The rear of an optical head is 88 mm wide and 100 mm high, with a window of 80 × 78 mm through which its detectors are set. Something must close that window against light and dust, yet let the air out when the head goes from cabin to vacuum. From the centre of the rear face, x to the right as seen from the front and y up, the head has M2.5 threads at (±30, ±44.5). A 3 mm fibre cable leaves at (12, -27). Its plug is 10 mm across and is fitted after the window is closed. A film heater, 30 × 9 mm, is to sit on the inside at (-15, 0). A blanket covers the outside. Two are needed a year.

Nothing loads this part but its own shaking, so a flat sheet will do: 1 mm of 5052, cut by laser and anodised. At 88 × 96 mm with 2 mm corners it overlaps the window by 4 mm at the sides and 9 mm above and below, and stays inside the head's outline.

Four 2.9 mm holes take the M2.5 screws. The fibre's hole is 11 mm, so the 10 mm plug passes through, and a split grommet then closes it round the cable. Two 4 mm vents at (±30, -12) let the air out under the blanket. They lie below the heater, whose lower edge is at -4.5, so its film doesn't cover them. The sheet stays flat, with no bends, and all its features come from one cut.

CAD program (CadQuery, mm):

```python
"""Back cover. x is right and y is up; z = 0 is its outside."""

import cadquery as cq

CLEAR = {2: 2.4, 2.5: 2.9, 3: 3.4, 4: 4.5, 5: 5.5, 6: 6.6}
HEAD_W = 90
COVER_T = 1
COVER_H = 96
BACK_HOLES = [(x, z) for x in (-30, 30) for z in (-44.5, 44.5)]
BACK_VENTS, BACK_VENT_D = [(x, -12) for x in (-30, 30)], 4  # the head's air leaves here, under the blanket
TRANSMIT = (12, -27)
FIBRE_HOLE = 11
BENCH_X = HEAD_W / 2 - COVER_T

cover = (
    cq.Workplane("XY")
    .rect(2 * BENCH_X, COVER_H)
    .extrude(COVER_T)
    .edges("|Z")
    .fillet(2)
)
for points, d in ((BACK_HOLES, CLEAR[2.5]), (BACK_VENTS, BACK_VENT_D), ([TRANSMIT], FIBRE_HOLE)):
    cover = cover.cut(cq.Workplane("XY").pushPoints(points).circle(d / 2).extrude(COVER_T))

result = cover
```
